The thin plastic skins of the drone's outer wings need lengthwise stiffeners. Please design the one that runs the whole way; each aircraft takes ten, so 1,000 a year.

It crosses eight ribs, each 3 mm thick. From the first one's middle the others stand at 182, 364, 542, 802, 1,007, 1,247 and 1,477 mm. The wing tapers evenly, so each stiffener's line is straight. The ribs will be notched to suit, but keep it within 10 mm of the skin, because upper and lower ones face each other in a shallow tip.

It is bonded to skin and ribs. At 3 g the skins shorten by about 0.1% in the 182 mm bays near the root and by 0.07% in the 260 mm bay. Mass counts on every piece.

Because the line is straight, a plain flat strip does the job. I cut it by laser from 3 mm birch plywood, with the face grain lengthwise, where the stiffness is needed. At 1,480 mm it reaches from the outer face of the first rib to that of the last.

It stands on edge, 8 mm deep into the wing. The longest bay sets this depth. Held sideways by the skin, the strip buckles at a strain of π² x (2.31 / 260)² = 0.078%, just above the 0.07% expected there. The margin is thin, but the bonded skin adds to it. In the 182 mm bays the limit is 0.16%.

A deeper strip would cut further into the shallow ribs at the tip. The 3 mm edge is the glue land to the skin, and the ribs' notches give the strip glue on both sides.

The part in build123d (millimetres):

```python
"""Long stringer. x runs towards the wing tip from the strip's mid-length, so the first rib's middle is at x = -738.5; the edge at y = 0 meets the skin."""

from build123d import *

STRINGER_H = 8
STRINGERS = {  # first and last rib, then (skin, share of the chord) for each
    "Long stringer": ((0, 7), [(1, 0.11), (1, 0.23), (1, 0.555), (-1, 0.11), (-1, 0.23)]), "Upper stringer": ((0, 4), [(1, 0.475), (1, 0.635)]),
    "Lower stringer": ((0, 3), [(-1, 0.49), (-1, 0.6)]), "Outer stringer": ((4, 7), [(-1, 0.555)])}
PLY = 3
OUTER_RIB_T = 3
OUTER_RIBS = (943, 1125, 1307, 1485, 1745, 1950, 2190, 2420)  # the first is aluminium


def plate(sketch, thickness):
    """A flat piece about its middle plane."""
    with BuildPart() as piece:
        extrude(sketch.moved(Pos(0, 0, -thickness / 2)), amount=thickness, dir=Z)
    return piece.part


Z = Vector(0, 0, 1)
piece = "Long stringer"

first, last = (OUTER_RIBS[k] for k in STRINGERS[piece][0])
with BuildSketch() as strip:
    Rectangle(last - first + OUTER_RIB_T, STRINGER_H, align=(Align.CENTER, Align.MAX))

result = plate(strip.sketch, PLY)
```
